This is the hollow last gear of a welding robot's tool axis. It turns the tool flange while a fixed plastic sleeve of 34 mm, with the torch's live core, passes through it. Distances run along the axis from the wrist centre.

A pinion of module 1 with 20 teeth runs 50 mm off the axis, from 132 to 146. The ratio is 4:1. A lip seal for a 55 mm shaft sits from 122 to 128. A crossed roller bearing of 80 × 96 × 8 sits from 169 to 177, with a 0.5 mm spacer ring of 80 × 86 before it, which is picked from a set in steps of 0.02 mm. The housing leaves 91 mm across from 131 to 169.

The tool flange meets the bearing's face at 177. It has a 54 mm spigot 3.5 mm long, six M5 on a 66 mm circle, first at 15°, and a 6 mm pin at radius 33, 50°, placed to 0.02 mm.

Torque is 15 N m, 42 at peak, at 83 rpm in grease. Our works cannot grind tooth flanks. Yearly need: 400.

Centres of 50 mm and 4:1 fix 80 teeth of module 1. At peak they carry 42 / 0.04 = 1,050 N over a face of 12 mm.

Quenched teeth would distort, and nobody here can grind them true. So I use 42CrMo4 that is tempered first. The blank is turned, its bearing seat and seal track are ground, and the teeth are finish-hobbed last on those seats. They then run true to the bearing.

The hob needs room to run out. Behind the teeth a neck of 76 mm, below their root of 77.5, runs for 19 mm to an 85 mm collar. That collar is the shoulder for spacer and bearing. The 80 mm seat ends 0.03 mm short of the bearing's face, so the tool flange clamps the inner ring when it is screwed on. A plain corner between seat and collar cannot be ground sharp: the wheel leaves a radius of some 0.3 mm, and the thin spacer would ride up on it. So a groove 2 mm wide and 0.3 mm deep runs round the seat at the collar, turned before grinding. It leaves some 6 mm of ground seat under the 8 mm bearing. The spacer lies over the groove, so the fitter centres it on the collar before the bearing goes on.

The bore is 48 mm, which leaves 7 mm round the sleeve and a 3.5 mm wall under the seal track. At the front it opens to 54 mm for the flange's spigot.

The part in CadQuery (millimetres):

```python
"""Ring gear."""

import math
import cadquery as cq


def polar(radius, angle):
    return radius * math.cos(math.radians(angle)), radius * math.sin(math.radians(angle))


def circle(d, count, first=0):
    return [polar(d / 2, first + 360 * k / count) for k in range(count)]


LEAD_IN = 0.5
BACKLASH = 0.04
NIP = 0.03  # what a stack of bearing rings and picked shims stands proud of the face that its screws draw on
DOWEL_D = 6
DOWEL_LENGTH = 16
SHIM = 0.5
MODULE, TEETH, GEAR_START, GEAR_END = 1, 80, 133, 145
CROSS_ROLLER_BORE, CROSS_ROLLER_WIDTH = 80, 8
REAR_SEAL_BORE = 55
ROLLERS_AT = 169
FLANGE_SEAT = ROLLERS_AT + CROSS_ROLLER_WIDTH
TILT_FOOT = 120
FLANGE_BORE = 48
BOLT_SIZE, BOLT_LENGTH, BOLT_GRIP = 5, 25, 16 + NIP
BOLT_PITCH, TAP_DRILL = 0.8, 4.2
FLANGE_BOLTS, FLANGE_DOWEL = circle(66, 6, 15), [polar(33, 50)]

TIP_D = MODULE * (TEETH + 2)
HOB_RELIEF_D = 76
SEAT_RELIEF_D = CROSS_ROLLER_BORE - 0.6  # turned before the seat is ground, so that the wheel leaves no radius under the spacer


def teeth():
    """A 20 degree involute spur gear, with a tooth on +x."""
    pitch_r = MODULE * TEETH / 2
    base_r, root_r, tip_r = pitch_r * math.cos(math.radians(20)), pitch_r - 1.25 * MODULE, pitch_r + MODULE

    def half(r):
        involute = lambda a: math.tan(a) - a
        return math.degrees((math.pi - BACKLASH) * MODULE / (4 * pitch_r) + involute(math.radians(20)) - involute(math.acos(base_r / r)))

    flank_r = root_r + 0.4 * (tip_r - root_r)
    step = 360 / TEETH
    outline = cq.Workplane("XY", origin=(0, 0, GEAR_START)).moveTo(*polar(root_r, -half(root_r)))
    for k in range(TEETH):
        mid = k * step
        outline = (
            outline
            .threePointArc(polar(flank_r, mid - half(flank_r)), polar(tip_r, mid - half(tip_r)))
            .threePointArc(polar(tip_r, mid), polar(tip_r, mid + half(tip_r)))
            .threePointArc(polar(flank_r, mid + half(flank_r)), polar(root_r, mid + half(root_r)))
        )
        if k < TEETH - 1:
            outline = outline.lineTo(*polar(root_r, mid + step - half(root_r)))
    return outline.close().extrude(GEAR_END - GEAR_START)


# Half a section, to revolve about z; every outer corner gets a lead-in
bottom, top = TILT_FOOT + 1, FLANGE_SEAT - NIP
shoulder = ROLLERS_AT - SHIM
bore_r, hub_r, tip_r = FLANGE_BORE / 2, REAR_SEAL_BORE / 2, TIP_D / 2
collar_r, seat_r, recess_r = 85 / 2, CROSS_ROLLER_BORE / 2, 54 / 2

blank = (
    cq.Workplane("XZ")
    .polyline([
        (bore_r + LEAD_IN, bottom),
        (hub_r - LEAD_IN, bottom),
        (hub_r, bottom + LEAD_IN),
        (hub_r, GEAR_START),
        (tip_r - LEAD_IN, GEAR_START),
        (tip_r, GEAR_START + LEAD_IN),
        (tip_r, GEAR_END),
        (HOB_RELIEF_D / 2, GEAR_END),
        (HOB_RELIEF_D / 2, 164),
        (collar_r - LEAD_IN, 164),
        (collar_r, 164 + LEAD_IN),
        (collar_r, shoulder - LEAD_IN),
        (collar_r - LEAD_IN, shoulder),
        (SEAT_RELIEF_D / 2, shoulder),
        (SEAT_RELIEF_D / 2, shoulder + 2),
        (seat_r, shoulder + 2),
        (seat_r, top - LEAD_IN),
        (seat_r - LEAD_IN, top),
        (recess_r + LEAD_IN, top),
        (recess_r, top - LEAD_IN),
        (recess_r, 173),
        (bore_r + LEAD_IN, 173),
        (bore_r, 173 - LEAD_IN),
        (bore_r, bottom + LEAD_IN),
    ])
    .close()
    .revolve(360, (0, 0, 0), (0, 1, 0))
)

gaps = (
    cq.Workplane("XY", origin=(0, 0, GEAR_START))
    .circle((TIP_D + 4) / 2)
    .extrude(GEAR_END - GEAR_START)
    .cut(teeth())
)

# The tapped holes and the dowel hole in the flange seat
thread = BOLT_LENGTH - BOLT_GRIP + 2 * BOLT_PITCH
result = (
    blank.cut(gaps)
    .copyWorkplane(cq.Workplane("XY", origin=(0, 0, top)))
    .pushPoints(FLANGE_BOLTS)
    .cboreHole(TAP_DRILL, BOLT_SIZE, thread, thread + 2 * BOLT_PITCH)
    .pushPoints(FLANGE_DOWEL)
    .hole(DOWEL_D, DOWEL_LENGTH / 2 + 1)
)
```
